- Drives the mechanical digit counter of a hand pipette: a pinion at the top turns it, and it turns the units wheel at the bottom. Three more wheels run loose between them.
- All heights are from the floor of the blind hole in which it stands.
- Frame: that hole, 1.06 mm in bore, 2.7 mm deep.
- Units wheel: bore 0.98 mm, 2.7 to 7.65 mm, must turn with the axle. It is fitted first and may come from either end.
- Loose wheels: bores 1.06 mm, up to 22.65 mm. Bridge: bore 1.06 mm, 22.75 to 26.3 mm. All these are then threaded on from the top.
- Pinion: bore 0.88 mm, 28.5 to 30.5 mm, pressed on last, must turn with the axle.
- It makes 90 turns over the volume range and carries only the counter's drag; the lock and the screw's stops take rough handling.
- 5 to 40 °C, dry. 50,000 a year.

Both driven parts must grip the axle, yet everything between them has to slide over its top end. That decides the shape.

The axle is 1 mm stainless wire, which has 0.03 mm of play all round in the 1.06 mm bores. It is cut on a header, which also reduces the top end to 0.9 mm, and the knurls are rolled afterwards. The reduced seat lets the pinion's knurl rise to 1 mm and no further, so wheels and bridge still pass. A knurl raised on the full 1 mm would stand above the wire and scrape the bores that have to run freely.

The units wheel is pushed on from the lower end, so its knurl may stand above the wire: no loose wheel has to cross it.

A short cone, 0.15 mm long, leads from one diameter to the other and ends where the pinion begins. The seat is 2 mm long, and at 30.5 mm overall the axle ends flush with the pinion's top.

The model, in CadQuery:

```python
"""Counter axle."""

import cadquery as cq

PLATFORM = 55
PLATE = 2
BRIDGE_Z = 78.5
GLAND_H = 2.1
AXLE_D = 1
AXLE_END_D = 0.9  # the pinion's seat; knurled up to the axle's size, it passes the bores of wheels and bridge
GEAR_Z = BRIDGE_Z + PLATE + GLAND_H + 0.1
AXLE_Z = PLATFORM - 0.8
COUNTER_AXLE_L = 30.5


def spin(points):
    """Revolves a profile of (radius, height) about Z."""
    return cq.Workplane("XZ").polyline(points).close().revolve(360, (0, 0, 0), (0, 1, 0))


seat = GEAR_Z - AXLE_Z
axle = spin([(0, 0), (AXLE_D / 2, 0), (AXLE_D / 2, seat - 0.15), (AXLE_END_D / 2, seat), (AXLE_END_D / 2, COUNTER_AXLE_L), (0, COUNTER_AXLE_L)])

result = axle
```
